- Seals the joint between a grease-filled gear housing and the underside of the reducer above it, in a robot's base.
- Joint face: flat and machined, bounded outside by a 150 mm bore and inside by the 120 mm gear room.
- Just inside the joint turns the reducer's carrier, 118 mm across, its underside level with the upper joint face.
- Screws: five M6 on a 136 mm circle, at 60, 120, 180, 240 and 300°; none at 0°.
- Screwed up, the two faces stand 0.8 mm apart.
- Grease is pumped in from below until it shows at an open vent, so pressure stays low. A tenth is then drawn off as room to swell, and the vent is plugged. Running warms it.
- The joint is opened only for gear repairs.
- Needed: 300 a year.

Grease on one side and a 0.8 mm gap call for a soft, oil-resistant sheet. Cork-nitrile of 1 mm is squeezed by a fifth, enough to follow two machined faces. That matters most round 0°, where 120° of the ring has no screw.

The ring is 149.4 mm outside, so it drops into the 150 mm bore without buckling. Its inside is 120 mm, flush with the gear room until the screws squeeze it. The screw holes are 6.6 mm. They leave 3.4 mm of sheet outside and 4.7 mm inside, the wider band on the grease side.

In solid nitrile the ring fails at its inner edge. Rubber keeps its volume, so at 0.8 mm it needs a quarter more area. The bore stops it outside, and the inner edge creeps some 3 mm inward; the turning carrier begins after 1 mm and would rub it. Cork-nitrile gives by closing its pores and hardly spreads. It takes a set, so each gear repair needs a new ring.

A flat ring with round holes is cut from sheet in one stroke. A moulded seal would need its own mould and a machined groove.

The model, in CadQuery:

```python
"""Gear housing gasket, of cork-nitrile sheet: solid rubber would creep in under the turning carrier."""

import cadquery as cq

GASKET = 1
PILOT = 150
FOOT_PCD = 136
CLEARANCE = 6.6  # clearance hole, M6
GEARBOX_ROOM = 120

result = (
    cq.Workplane("XY")
    .circle((PILOT - 0.6) / 2)
    .circle(GEARBOX_ROOM / 2)
    .extrude(GASKET)
    .cut(
        cq.Workplane("XY")
        .polarArray(FOOT_PCD / 2, 60, 240, 5)
        .circle(CLEARANCE / 2)
        .extrude(GASKET)
    )
)
```
